This body carries a caliper's moving jaws along a hardened beam, 16 × 3.5 mm, with a groove for the depth rod, 3.2 mm wide and 1.5 mm deep, along the middle of its back. From the closed jaw faces, the beam's middle and its front face, the fixed outside jaw reaches 48.5 mm down; the fixed inside knife faces at −8.6 mm, from 17 to 29.3 mm up, and fills the front 1.7 mm; a bronze strip, bowed 1 mm high, on the beam's top edge is pressed by an M3 screw at 31 and M2 screws at 8.5 and 53.5 mm; a circuit board lies 0.15 mm in front, and its screws' heads, 2.7 mm wide, stand 1.15 mm out behind it, at 13 and 41 mm above the beam and at 8.7 and 41 mm below it, 11.2 mm from the middle line; a depth rod is riveted on the middle line at 52 and 58 mm; housing screws pass at 2.9 and 58 mm, 11.3 mm either side; a thumb roller's support, 2.9 mm thick and centred on the beam's thickness, lies below the beam from 53 mm on; a stop behind the beam at 213.5 mm must end a 153 mm stroke. It must stand 50 N, 30 mm below the beam, and oil and swarf; 100,000 are needed a year.

Jaws and guide are one piece of 420 stainless, so no joint can shift in the measuring loop. It is blanked, milled, broached, drilled and tapped, then hardened, tumbled and ground.

The channel is 17 mm wide, 1 mm more than the beam, which leaves room for the bronze strip. Opposite the strip, two pads 12 mm long guide the beam near the channel's ends. Reliefs around them let the grinding wheel run out. Lips overlap the beam by 1 mm, but only near the ends, because the board needs the middle open.

The body ends at 60.5 mm, which gives the 153 mm stroke. The outside jaw is thinned to 1 mm at its tip's edge. The inside knife lies in the rear 1.7 mm and passes behind the fixed one. Under 50 N the outside jaw's root, 13.5 × 3.5 mm, carries about 12 MPa.

CAD program (CadQuery, mm):

```python
"""Slider."""

import cadquery as cq

STROKE = 153
NOSE = -14.5
EDGE, BEAM_T = 8, 3.5
JAW_TIP, JAW_KNEE, JAW_ROOT = -48.5, (6.5, -43), -13.5
RELIEF, RELIEF_END = 1, -20.5
BEVEL_START, BEVEL_W, BEVEL_DEPTH = -37, 5, 1.25
KNIFE_X, KNIFE_START, KNIFE_TIP, KNIFE_RELIEF = -8.6, 17, 29.3, 0.5
MOVING_KNEE = (-12, 26)
KNIFE_T, KNIFE_BEVEL_W, KNIFE_LAND = 1.7, 4, 0.15
STOP_X = 215.7
STOP_W = 4.4
PLAY = 0.05
SIDE, BACK, LIP_TOP, BOARD_Z = 13.2, -5.1, 0.8, 0.15
SLIDER_END = STOP_X - STOP_W / 2 - STROKE
FLOOR, GIB_WALL, LIP_EDGE = -BEAM_T - PLAY, 9, 7
ARM_Y, ARM_TOP = GIB_WALL, KNIFE_T - BEAM_T
LOWER_WALL_END, PAD_GAP, PAD_ZS, PAD_RELIEF = 53, (13, 41), (-2.8, -0.5), 0.3
FLOOR_EDGE, FLOOR_RELIEF_Z = 6.8, -3.8
UPPER_SEAT, LOWER_SEAT = (5.5, 56), (5.5, 49)
SCREW_XS, SCREW_Y, SCREW_Z, SCREW_HOLE, SINK_D = (2.9, 58), 11.3, -2, 1.9, 3.2
HOUSING_SCREWS = [(x, y) for x in SCREW_XS for y in (SCREW_Y, -SCREW_Y)]
BOARD_SCREW_Y = 11.2
BOARD_SCREWS = [(x, side * BOARD_SCREW_Y) for x, side in ((13, 1), (41, 1), (8.7, -1), (41, -1))]
HEAD_ROOM_D, HEAD_ROOM_Z = 3.1, -1.3
ROD_Z = -3.4
ROD_SEAT_W = 2.8
RIVET_XS, RIVET_D, RIVET_HEAD = (52, 58), 1.4, 2.2
LOCK_X = 31
LOCK_THREAD = 3
GIB_SPAN = 45
GIB_THREAD = 2
GIB_SCREW_XS = (LOCK_X - GIB_SPAN / 2, LOCK_X + GIB_SPAN / 2)
SUPPORT_T = 2.9
SUPPORT_Z = -(BEAM_T + SUPPORT_T) / 2


def slab(xs, ys, zs):
    """A block between two limits on each axis."""
    size = [abs(b - a) for a, b in (xs, ys, zs)]
    return cq.Workplane("XY").box(*size).translate((sum(xs) / 2, sum(ys) / 2, sum(zs) / 2))


def bevel(x, z, width, depth, ys):
    """The wedge to cut for a bevel along Y that is depth below the face z at the edge x and runs out over width."""
    wedge = cq.Workplane("XZ", origin=(0, ys[0], 0)).polyline([(x, z), (x, z - depth), (x + width, z)]).close()
    return wedge.extrude(ys[0] - ys[1])


def outside_jaw(side):
    """The outline from the jaw's back, round its tip, to its relief; side -1 is the fixed jaw."""
    points = [(-NOSE, JAW_ROOT), JAW_KNEE, (0, JAW_TIP), (0, RELIEF_END), (RELIEF, RELIEF_END + RELIEF)]
    return [(side * x, y) for x, y in points]


def thin_jaw_tip(jaw, side):
    for z, depth in ((0, BEVEL_DEPTH), (-BEAM_T, -BEVEL_DEPTH)):
        jaw = jaw.cut(bevel(0, z, side * BEVEL_W, depth, (JAW_TIP, BEVEL_START)))
    return jaw


def knife(side):
    """The outline down an inside jaw's face and its relief; side 1 is the fixed jaw."""
    x = KNIFE_X + side * KNIFE_RELIEF
    return [(KNIFE_X, KNIFE_TIP), (KNIFE_X, KNIFE_START), (x, KNIFE_START - KNIFE_RELIEF), (x, SIDE)]


SLIDER_OUTLINE = [*outside_jaw(1)[::-1], (-NOSE, -SIDE), (SLIDER_END, -SIDE), (SLIDER_END, SIDE), *knife(-1)[::-1],
                  MOVING_KNEE, (NOSE, SIDE), (NOSE, ARM_Y), (RELIEF, ARM_Y)]

slider = cq.Workplane("XY", origin=(0, 0, BACK)).polyline(SLIDER_OUTLINE).close().extrude(LIP_TOP - BACK)
whole = (NOSE, SLIDER_END)
# jaws
slider = (
    slider
    .cut(slab(whole, (JAW_TIP, -SIDE), (0, LIP_TOP)))
    .cut(slab(whole, (JAW_TIP, -SIDE), (BACK, -BEAM_T)))
    .cut(slab((NOSE, RELIEF), (ARM_Y, KNIFE_TIP), (ARM_TOP, LIP_TOP)))
    .cut(slab(whole, (SIDE, KNIFE_TIP), (BACK, -BEAM_T)))
)
slider = thin_jaw_tip(slider, 1)
slider = slider.cut(bevel(KNIFE_X, -BEAM_T, -KNIFE_BEVEL_W, KNIFE_LAND - KNIFE_T, (KNIFE_START, KNIFE_TIP)))
# channel, with two reference pads, a seat for the rod and lips at both ends
body = (RELIEF, SLIDER_END)
slider = (
    slider
    .cut(slab(body, (-EDGE, GIB_WALL), (FLOOR, PLAY)))
    .cut(slab(body, (-LIP_EDGE, LIP_EDGE), (PLAY, LIP_TOP)))
    .union(slab(body, (-ROD_SEAT_W / 2, ROD_SEAT_W / 2), (FLOOR, ROD_Z)))
)
for zs in ((FLOOR_RELIEF_Z, PAD_ZS[0]), (PAD_ZS[1], PLAY)):  # the wheel runs out below and above the pads, and beside the floor
    slider = slider.cut(slab(body, (-EDGE - PAD_RELIEF, -FLOOR_EDGE), zs))
slider = (
    slider
    .cut(slab(body, (FLOOR_EDGE, GIB_WALL), (FLOOR_RELIEF_Z, FLOOR)))
    .cut(slab(PAD_GAP, (-EDGE - PAD_RELIEF, -EDGE), (ROD_Z, LIP_TOP)))
    .cut(slab((LOWER_WALL_END, SLIDER_END), (-SIDE, -LIP_EDGE), (SUPPORT_Z, LIP_TOP)))
)
for seat, side in ((UPPER_SEAT, 1), (LOWER_SEAT, -1)):  # the board lies on its margins, its vias clear of the steel
    slider = slider.cut(slab(seat, (0, side * SIDE), (BOARD_Z, LIP_TOP)))
    slider = slider.cut(slab(seat, (0, side * GIB_WALL), (0, BOARD_Z)))
slider = slider.cut(
    cq.Workplane("XY", origin=(0, 0, BOARD_Z))
    .pushPoints(BOARD_SCREWS)
    .circle(HEAD_ROOM_D / 2)
    .extrude(HEAD_ROOM_Z - BOARD_Z)
)
back = cq.Workplane(cq.Plane(origin=(0, 0, BACK), xDir=(1, 0, 0), normal=(0, 0, -1)))
slider = slider.copyWorkplane(back).pushPoints(HOUSING_SCREWS).cskHole(SCREW_HOLE, SINK_D, 90)
slider = slider.copyWorkplane(back).pushPoints([(x, 0) for x in RIVET_XS]).cskHole(RIVET_D, RIVET_HEAD, 90)
for x, d in ((LOCK_X, LOCK_THREAD), *((x, GIB_THREAD) for x in GIB_SCREW_XS)):
    slider = slider.cut(
        cq.Workplane("XZ", origin=(x, SIDE, SCREW_Z)).circle(d / 2).extrude(SIDE - GIB_WALL)
    )

result = slider
```
